Fingers must be kept off a running pump rotor from above, by a shield that the user pulls forward 100 mm with about 4 N and pushes back to change tubes. Coordinates are from the instrument's front edge (x), middle (y) and bench (z). The rotor moves within x 24 to 112, y 57 to 85; the pump around it reaches z 187 and y 100. The shield slides on a fixed 5 mm plate, top at z 200, that starts at x 143.5 and has a slot 6.3 mm wide at y 60, from x 147 to 299. Under the plate, two 3 mm felt pads, squeezed to 2.5 mm on 2 mm steel spacers that 2.9 x 9.5 mm tapping screws hold, brake it; a sensor at x 150 detects the front spacer when the shield is out. The hood's front, at x 139, is open from y -2 to 117 up to z 203.6, with a sill at z 199.4 as far as y 35. A 6.3 mm post hangs at (270, 92). Outer faces are wiped with ethanol; 1,000 a year.

Pulled out, the shield must reach over the whole rotor and still be held behind the hood. Its body is 121 mm long and 116 mm wide, with a 57 mm side wall on the left and an 8 mm lip in front. A tail brings the length to 178 mm, so 58 mm stays on the guide plate when it is out. The tail is only 86 mm wide and clears the hanging post by over 3 mm.

I mould it in polycarbonate, which is tough enough for a thin part that hands knock against; 3 mm walls and 1° of draft suit the mould. Wiping with ethanol is to be tested.

Two bosses, 46 mm apart, run in the slot. They keep the shield straight, and the slot's ends stop them after 100 mm. They are 7.5 mm long: 5 mm of plate and 2.5 mm of felt. The spacers are screwed against their ends, so the moulding sets the squeeze, not the screwdriver. A 1.6 mm rib at the front gives the fingers a hold and stays outside the hood.

The part in build123d (millimetres):

```python
"""Rotor cover. Pushed back, it has its origin at the instrument's x 124, y -1, z 203."""

import math
from build123d import *

WALL = 3
COVER_W = 116
COVER_H = 57
COVER_L = 121
COVER_TAIL = 178
COVER_BOSSES, TAIL_W, COVER_LIP, GUIDE_T = [(126, 61), (172, 61)], 86, 8, 5
PAD_FITTED = 2.5
BASE = (Align.CENTER, Align.CENTER, Align.MIN)
CUT = Mode.SUBTRACT


def tan(degrees):
    return math.tan(math.radians(degrees))


def patch(xs, ys, r=0, mode=Mode.ADD):
    with Locations((sum(xs) / 2, sum(ys) / 2)):
        w, h = abs(xs[1] - xs[0]), abs(ys[1] - ys[0])
        RectangleRounded(w, h, r, mode=mode) if r else Rectangle(w, h, mode=mode)


def outline(points, mode=Mode.ADD):
    """A polygon of (x, y), or (x, y, corner radius)."""
    face = Face(Wire.make_polygon([p[:2] for p in points]))
    for p in points:
        if len(p) > 2:
            face = face.fillet_2d(p[2], [face.vertices().sort_by_distance((*p[:2], 0))[0]])
    add(face if face.normal_at().Z > 0 else -face, mode=mode)


def cover_angle(inset, xs):
    """What lies inset from the cover's top and side, between two ends that lean with the draft."""
    with BuildPart() as angle:
        with BuildSketch(Plane.XY.offset(-COVER_H)):
            patch(xs, (-9, COVER_W + 9))
        extrude(amount=COVER_H + 5, dir=(tan(1), 0, 1))
        with BuildSketch(Plane.YZ.offset(xs[0])):
            outline([(-inset, -COVER_H), (COVER_W - inset + (COVER_H - inset) * tan(1), -COVER_H), (COVER_W - inset, -inset, max(8 - inset, 2)), (-inset, -inset)])
        extrude(amount=xs[1] - xs[0] + 5, mode=Mode.INTERSECT)
    return angle.part


with BuildPart() as cover:
    add(cover_angle(0, (0, COVER_L - 1)))
    add(cover_angle(WALL, (WALL, COVER_L)), mode=CUT)
    add(cover_angle(COVER_LIP, (-1, WALL + 1)), mode=CUT)
    with BuildSketch():  # grip
        with Locations((3.5, 55.5)):
            SlotOverall(73, 4.4, rotation=90)
    extrude(amount=1.6, taper=25)
    with BuildSketch():  # tail
        outline([(COVER_L - 2, 0), (COVER_TAIL, 0, 5), (COVER_TAIL, TAIL_W, 5), (COVER_L + 14, TAIL_W, 10), (COVER_L - 2, TAIL_W + 20)])
    extrude(amount=-WALL)
    with Locations(*[(x, y, -WALL - GUIDE_T - PAD_FITTED) for x, y in COVER_BOSSES]):
        Cone(2.87, 2.95, GUIDE_T + PAD_FITTED, align=BASE)
        Cone(1.2, 1.11, GUIDE_T + PAD_FITTED + 1, align=BASE, mode=CUT)

result = cover.part
```
